A head that carries boxes out of a press runs along a straight horizontal beam. Dimensions run along the beam from the first support, rearward positive, in mm; heights are from the beam's middle.

- Two supports on the back face, at 0 and 818, each with M6 screws at heights ±20.
- Guide rail, size 15, on the front face at height +20, from −230 to 1,190; M4 screws at most 180 apart.
- Belt brackets on the front face at height −20: M6 screws at −339 and −322, and at 1,312 and 1,329.
- Two limit switches on the underside, positions set on site.
- A shield plate closes the front end at −350, with two M8 screws at heights ±20.
- Room from −370 to 1,390.
- The moving head weighs about 6 kg and sets boxes down at 1,110.
- 30 a year.

Nearly everything screws on in two rows 40 mm apart, and some of it is placed on site. Slotted 6063-T6 profile, 40 wide and 80 high, has slots on just those lines, on both faces and underneath. No row of holes has to be drilled.

The length is 1,700 mm, from the shield at −350 to 1,350. That leaves 21 mm of beam behind the last bracket screw and 40 mm of free room.

The set-down place overhangs the rear support by 292 mm. With a second moment of area of about 0.9 million mm⁴ the head bends it there by 60 × 292² × 1,110 / (3 × 70,000 × 900,000) = 0.03 mm, which no box will notice.

The only machining after the saw is M8 threads, 24 deep, in both cores. Both ends get them, so the bar can go in either way round.

The model, in CadQuery:

```python
"""Transfer beam. X runs rearward from its front end, which lies 350 mm ahead of the first support."""

import cadquery as cq

GRID, SLOT, LIP, SLOT_ROOM, SLOT_DEPTH, CORE = 40, 8.2, 4.3, 20, 12.3, 6.8
END_THREAD = 24
LENGTH = 1700

cells = [(0, -GRID / 2), (0, GRID / 2)]
face = GRID / 2
wall = face - LIP

beam = cq.Workplane("YZ").rect(GRID, 2 * GRID).extrude(LENGTH).edges("|X").fillet(3)

# The slots, on every outer side of the two cells
half = [(face, SLOT / 2), (wall, SLOT / 2), (wall, SLOT_ROOM / 2), (wall - 2.2, SLOT_ROOM / 2), (face - SLOT_DEPTH, SLOT / 2)]
slot = cq.Workplane("YZ").polyline(half + [(x, -y) for x, y in half[::-1]]).close().extrude(LENGTH)
for height, angles in ((-GRID / 2, (0, 180, 270)), (GRID / 2, (0, 90, 180))):
    for angle in angles:
        beam = beam.cut(slot.rotate((0, 0, 0), (1, 0, 0), angle).translate((0, 0, height)))

# The cores, the corner holes and the chamber between the cells
beam = beam.cut(cq.Workplane("YZ").pushPoints(cells).circle(CORE / 2).extrude(LENGTH))
beam = beam.cut(cq.Workplane("YZ").rarray(GRID - 10, 2 * GRID - 10, 2, 2).circle(2.6).extrude(LENGTH))
chamber = [
    (wall, -7.5), (wall, 7.5), (11, 7.5), (4, 14), (-4, 14), (-11, 7.5),
    (-wall, 7.5), (-wall, -7.5), (-11, -7.5), (-4, -14), (4, -14), (11, -7.5),
]
beam = beam.cut(cq.Workplane("YZ").polyline(chamber).close().extrude(LENGTH))

# The end threads
for start in (0, LENGTH - END_THREAD):
    beam = beam.cut(cq.Workplane("YZ", origin=(start, 0, 0)).pushPoints(cells).circle(8 / 2).extrude(END_THREAD))

result = beam
```
